In the folding arm of a spraying drone, a friction brake at the hinge keeps the arm where it is let go, and this plate is the still face that one friction washer (19 mm outside, friction about 0.25) rubs on. It sits on an 8 mm hinge bolt in a 2.2 mm gap, with a 12 mm bush pressing on its other side with 1,900 N, and must not turn with the arm. The fork's back wall stands 10.4 mm behind the bolt's axis, down to 4 mm below it, then slopes away by 5° to 10.9 mm at 10 mm below; the moving lug has a 10 mm radius. Pesticide reaches the joint, and 1,800 plates are needed a year.

The washer drags on the plate with 0.25 x 1,900 N at a mean radius of about 7 mm, or 3.4 N m. Keying the plate against the fork's back wall takes this without a further pin.

Its back edge therefore copies the wall with 0.2 mm of play: straight at first, then sloping with the lowest 6 mm. The plate can turn about a degree before a corner bears, at roughly 380 N. The front is a 10 mm radius, so it covers the whole washer and doesn't stand out past the lug.

I cut it by laser from 2 mm stainless 304, which resists the spray and gives the washer a hard face. The thickness fills the gap but for 0.2 mm and spreads the bush's narrower ring of pressure over the washer. The 8.3 mm hole lets the plate slide along the bolt as the washers wear.

CAD program (FreeCAD, mm):

```python
"""Brake plate. About the bolt's axis, with Y up and the fork's back wall toward -X. Its back edge lies along that wall, so it can't turn with the arm."""

import math
import FreeCAD as App
import Part
from FreeCAD import Vector

FOLD_ANGLE = 95
HINGE_D = 8
LUG_R = 10
LAND, LAND_SLOPE = 6, math.tan(math.radians(FOLD_ANGLE - 90))  # height and slope of the back wall's lower part, the land; the straight part above it is the floor
LAND_DEEP = LUG_R * math.tan(math.radians(FOLD_ANGLE / 2))
FORK_FLOOR = LAND_DEEP - LAND * LAND_SLOPE
BRAKE_T = 2
BRAKE_PLAY = 0.2


def edges_at(shape, *spots):
    return [e for e in shape.Edges if any(e.CenterOfMass.distanceToPoint(spot) < 1e-3 for spot in spots)]


floor, land = BRAKE_PLAY - FORK_FLOOR, BRAKE_PLAY - LAND_DEEP
back = Part.makePolygon([
    Vector(0, LUG_R, 0),
    Vector(floor, LUG_R, 0),
    Vector(floor, LAND - LUG_R, 0),
    Vector(land, -LUG_R, 0),
    Vector(0, -LUG_R, 0),
])
front = Part.Arc(Vector(0, -LUG_R, 0), Vector(LUG_R, 0, 0), Vector(0, LUG_R, 0)).toShape()
plan = Part.Face(Part.Wire(back.Edges + [front]))

plate = plan.extrude(Vector(0, 0, BRAKE_T))
plate = plate.makeFillet(1, edges_at(plate, Vector(floor, LUG_R, BRAKE_T / 2), Vector(land, -LUG_R, BRAKE_T / 2)))
plate = plate.cut(Part.makeCylinder((HINGE_D + 0.3) / 2, BRAKE_T))

result = plate
Part.show(result)
```
